Copper-graphite brushes inside the frame of a welding turntable wear and have to be changed through an opening in the rear wall. Between changes the opening must be closed against spatter, grinding dust and hands, as a slip ring turns behind it.

With the middle of the opening as datum, the sizes are:

- opening 320 wide and 240 high, corners rounded to 30
- four M6 threads in the 12 mm wall, at ±172 across and ±132 up and down
- a grease nipple on the wall, 160 above the middle, with a hexagon 17 across flats; it must stay reachable

Nothing presses on the cover except its own weight. One person takes it off and puts it back. We need 60 a year.

Nothing loads this cover, so a flat sheet is enough. I use DC01, 2 thick, laser cut and painted. It weighs 368 x 288 x 2 mm x 7.85 g/cm³ = 1.7 kg, easy to hold in one hand while the screws go in.

It measures 368 x 288 and so overlaps the opening by 24 on every side. That strip lies flat on the wall and keeps dust and spatter out without a seal. The screw holes sit in the middle of the strip, 12 from the cover's edges.

Upward there is a limit. The cover's top edge is 144 above the middle, and the nipple's hexagon starts at about 150, so 6 stays free.

The four holes are 7 for M6, which lets the cover find all its threads without fuss. The corners are rounded to 12, as it is handled at every brush change.

CAD program (OpenSCAD, mm):

```openscad
// Service cover.

$fn = 96;

HATCH_W = 320;
HATCH_H = 240;
HATCH_LAP = 24;
GUARD_T = 2;
eps = 0.01;

function corners(width, height) =
    [for (a = [-1, 1], b = [-1, 1]) [a * width / 2, b * height / 2, 0]];

// A box standing on z = 0, with its upright edges rounded.
module block(size, radius) {
    linear_extrude(size[2])
        offset(r = radius)
            square([size[0] - 2 * radius, size[1] - 2 * radius], center = true);
}

module drill(diameter, depth, places) {
    for (p = places)
        translate([p[0], p[1], p[2] - eps])
            cylinder(d = diameter, h = depth + 2 * eps);
}

HATCH_HOLES = corners(HATCH_W + HATCH_LAP, HATCH_H + HATCH_LAP);

module cover() {
    difference() {
        block([HATCH_W + 2 * HATCH_LAP, HATCH_H + 2 * HATCH_LAP, GUARD_T], 12);
        drill(7, GUARD_T, HATCH_HOLES);
    }
}

cover();
```
